The drive unit of a window regulator hangs on two spacers, each screwed to the door's inner panel. Design the spacer; 60,000 a year are needed.

It starts from a flat steel plate 1.9 mm thick, in a 7 mm hole, and holds the panel 26 mm from the plate's face. An M6 × 10 screw comes through the panel into its end. The motor's face passes 2 mm behind the plate, so little can protrude there. The spacer must stay on the plate before the unit is fitted.

Cable forces close within the unit. What remains is the weight of unit and motor, about 1 kg, in door slams of 30 g: some 150 N along each spacer and, as the weight hangs 22 mm to the side, 3.3 N m of bending at the plate. Expect water.

Bending at the plate governs. The 7 mm tail, kept solid there, sees 3.3 N m / 33.7 mm³ = 98 MPa, which cold-heading steel C10C bears. A flange 14 mm across and 2 mm thick spreads the load on the sheet.

Above the flange the column is 10 mm thick, enough for a 2 mm wall round an M6 thread. The thread is 12 mm deep, so a 10 mm screw never bottoms, and the hole ends at 15 mm, far above the tail.

The tail is riveted behind the plate to a head 10.5 mm across and 1.2 mm high, 0.8 mm short of the motor. This fixes the post for good and adds no loose part.

Cold heading forms flange, column, tail and hole from wire with almost no waste, which suits this number. Tapping and zinc plating follow.

CAD program (CadQuery, mm):

```python
"""Door post."""

import cadquery as cq

SHEET = 1.9  # thickness of the plate
M6 = 6  # thread for the panel's screw, M6 x 1
FIXING_D = 14
POST_D = 10
POST_H, POST_FLANGE, POST_THREAD, POST_HOLE, TAP_DRILL = 26, 2, 12, 15, 5
POST_SHANK = 7
POST_SET = (10.5, 1.2)


def set_tail(shank, d, h):
    head = (
        cq.Workplane("XY", origin=(0, 0, -SHEET))
        .circle(d / 2)
        .extrude(-h)
        .faces("<Z")
        .edges()
        .fillet(0.8)
    )
    return cq.Workplane("XY").circle(shank / 2).extrude(-SHEET).union(head)


post = (
    cq.Workplane("XY")
    .circle(FIXING_D / 2)
    .extrude(POST_FLANGE)
    .union(cq.Workplane("XY").circle(POST_D / 2).extrude(POST_H))
    .edges("%CIRCLE")
    .edges("not <Z")
    .fillet(0.5)
)

result = (
    post.union(set_tail(POST_SHANK, *POST_SET))
    .copyWorkplane(cq.Workplane("XY", origin=(0, 0, POST_H)))
    .cboreHole(TAP_DRILL, M6, POST_THREAD, POST_HOLE)
)
```
